This piece is the fixed floor under a spring that carries a tilting platform. One is needed. Measure everything from the spring's axis.

- Four pillars with M8 threads stand below it at x and y of plus or minus 43 mm.
- The spring stands on top: 46 mm outside diameter, give or take 0.8, in 3.5 mm wire with a flat-ground end. It presses with 37 to 132 N, tilts with 0.8 N m, and is potted in soft resin.
- Three 3 mm cotton cords run through at 76 mm radius, at -90, 30 and 150 degrees, bending up to 21 degrees there.
- The potting jig's pins need 3.5 mm holes every 8 mm along those three lines, from 44 to 116 mm radius.
- Two 1.6 mm leads come over the rim at 0 degrees and are tied underneath, 117 mm out.

Everything here is a hole or a shallow seat in a flat plate, so it is a laser-cut 3 mm aluminium blank, then milled.

The spring sits in a ring groove 1.5 mm deep, 47.2 mm outside and 37.8 mm inside. That leaves 0.6 mm beside the wire on each flank. The coil's diameter can move each flank by 0.4 mm, so any spring in tolerance still drops to the floor of the groove, and half the plate's thickness remains below it.

The cords get 4 mm holes with both edges rounded to 1 mm, because cotton bending over a laser-cut edge would fray. The other nine holes in each row stay plain at 3.5 mm. Bolt holes are 9 mm.

The disc is 248 mm across, which leaves 6 mm of metal outside the last jig hole. Its rim is rounded to 1 mm where the leads pass, and two holes 6 mm apart take their cable tie.

CAD program (CadQuery, mm):

```python
"""Fixed base."""

import math
import cadquery as cq

LINES = (0, 120, 240)
CLEAR = {2.5: 2.9, 4: 4.5, 8: 9.0}
PILLAR_AT = 43
DISC_T = 3
BASE_D, BASE_ROW, BASE_CORD_R = 248, range(44, 117, 8), 76
ROW_HOLE = 3.5
CORD_HOLE = 4
CORD_HOLE_EDGE = 1
RIM_EDGE = 1  # both rims are rounded, where the attitude leads pass
SPRING_OD = 46
SPRING_WIRE = 3.5
SEAT_DEPTH, SEAT_PLAY = 1.5, 0.6
DISC_TIE_INSET = 7
DISC_TIE_HOLES = 6
SIDES = (-1, 1)


def polar(r, degrees):
    return r * math.cos(math.radians(degrees)), r * math.sin(math.radians(degrees))


PILLARS = [(x * PILLAR_AT, y * PILLAR_AT) for x in SIDES for y in SIDES]


def disc_holes(diameter, row, cord_r):
    """The spare holes of a disc's three rows with the two for its cable tie, and the three that the cords use."""
    tie = [(diameter / 2 - DISC_TIE_INSET, s * DISC_TIE_HOLES / 2) for s in SIDES]
    return [polar(r, a - 90) for a in LINES for r in row if r != cord_r] + tie, [polar(cord_r, a - 90) for a in LINES]


def rims(part, d):
    """The round edges of diameter d."""
    return part.edges("%CIRCLE").filter(lambda e: abs(2 * e.radius() - d) < 0.005)


diameter = BASE_D
row = BASE_ROW
cord_r = BASE_CORD_R
seat_z = DISC_T - SEAT_DEPTH
bolts = PILLARS

spare, used = disc_holes(diameter, row, cord_r)
disc = (
    cq.Workplane("XY")
    .circle(diameter / 2)
    .pushPoints(spare).circle(ROW_HOLE / 2)
    .pushPoints(used).circle(CORD_HOLE / 2)
    .pushPoints(bolts).circle(CLEAR[8] / 2)
    .extrude(DISC_T)
)
disc = rims(disc, CORD_HOLE).fillet(CORD_HOLE_EDGE)
disc = rims(disc, diameter).fillet(RIM_EDGE)

seat = (
    cq.Workplane("XY")
    .workplane(offset=seat_z)
    .circle(SPRING_OD / 2 + SEAT_PLAY)
    .circle(SPRING_OD / 2 - SPRING_WIRE - SEAT_PLAY)
    .extrude(SEAT_DEPTH)
)

result = disc.cut(seat)
```
